An orchard carrier's front axle rocks on a 40 mm pin that runs fore and aft, held at each end by a plate across the chassis; this is the rear one. It stands between two rail walls, 180 mm high, which close in toward the front by 12.5° each and are 411 mm apart at its front face. Taking the walls' lower edge on the centre line as datum, the pin's axis is 190 mm up, so 10 mm above the rails. On a bump, with one wheel pulling, the pin loads the plate with 16 kN vertically and 13 kN sideways. Sensor leads must be able to pass through low down on either side, fed by hand. It works in mud and rain, and two are needed a year.

The pin sits higher than the rails, so the plate needs a hump in the middle and full-depth edges to weld to the walls. I cut it from 10 mm S235 by laser, with no bends. Its square edges meet the walls at the front face and stand 2.2 mm off them at the rear one, a gap that the weld fills.

The two loads add up to about 21 kN. On a 40 mm pin in 10 mm plate that is 52 MPa of bearing pressure, well inside the steel. The hump rises to 234 mm above the datum, which leaves 24 mm of metal over the hole, and its corners are rounded. The hole is 40.3 mm, so the pin slides in after coating.

Two 110 mm openings let a hand through with the leads. They also take out about 1.5 kg. Each keeps 27 mm of plate below it and about 40 mm beside it, so the weld edges stay whole.

The part in build123d (millimetres):

```python
"""Rear pivot plate.

z is counted from the ground, so the rail walls' lower edge is at z = 180; the plate's front face lies on y = 0.
"""

from math import cos, radians, sin, tan
from build123d import *

UP = (0, 0, 1)
BACK = (0, -1, 0)
CUT = Mode.SUBTRACT
TYRE_D = 740
AXLE_Z = TYRE_D / 2
BELLY, DECK = 180, 360
MID_Z = (BELLY + DECK) / 2
BAY_Y = 835
FRONT_Y = 2745
RAIL_X, RAIL_W, RAIL_ANGLE = 688, 90, 12.5
RAIL_TAN, RAIL_COS = tan(radians(RAIL_ANGLE)), cos(radians(RAIL_ANGLE))
PIVOT_T = 10
PIVOT_GAP = 150
ROCK_PIN_D = 40


def spot(x, y, z, way=UP):
    """A place, and the way that its z axis points."""
    return Location(Plane((x, y, z), z_dir=way))


def both(v, about=0):
    return (about - v, about + v)


def rail_x(y, inside=0):
    """The right rail's outer face at y, or a line so far inside it."""
    return RAIL_X - (y - BAY_Y) * RAIL_TAN - inside / RAIL_COS


def outline(corners):
    """A face through corners (u, v) or (u, v, radius)."""
    return rounded_face([(Vector(c[0], c[1]), c[2] if len(c) > 2 else 0) for c in corners])


def rounded_face(corners):
    ends = []
    for (before, _), (corner, radius), (after, _) in zip(corners[-1:] + corners, corners, corners[1:] + corners[:1]):
        a, b = (before - corner).normalized(), (after - corner).normalized()
        half = radians(a.get_angle(b)) / 2
        ends.append((corner + a * (radius / tan(half)), corner + (a + b).normalized() * (radius / sin(half) - radius), corner + b * (radius / tan(half))) if radius else (corner,))
    edges = []
    for this, following in zip(ends, ends[1:] + ends[:1]):
        if len(this) == 3:
            edges.append(Edge.make_three_point_arc(*this))
        if (following[0] - this[-1]).length > 1e-6:
            edges.append(Edge.make_line(this[-1], following[0]))
    return Face(Wire(edges))


def mirrored(half):
    """The corners of the right half, then those of the left."""
    return [*half, *((-c[0], *c[1:]) for c in reversed(half) if c[0])]


def holes(d, spots, depth=14):
    with Locations(*spots):
        Hole(d / 2, depth)


def pivot_plate(half, low):
    with BuildSketch(Plane.XZ) as sketch:
        add(outline(mirrored([(half, low), (half, DECK), (95, DECK, 20), (35, AXLE_Z + 44, 30)])))
        with Locations((0, AXLE_Z)):
            Circle(ROCK_PIN_D / 2 + 0.15, mode=CUT)
    return sketch.sketch


with BuildPart() as part:
    extrude(pivot_plate(rail_x(FRONT_Y - PIVOT_GAP, RAIL_W), BELLY), amount=PIVOT_T)
    holes(110, [spot(x, 0, MID_Z - 8, BACK) for x in both(110)])  # cable ways

result = part.part
```
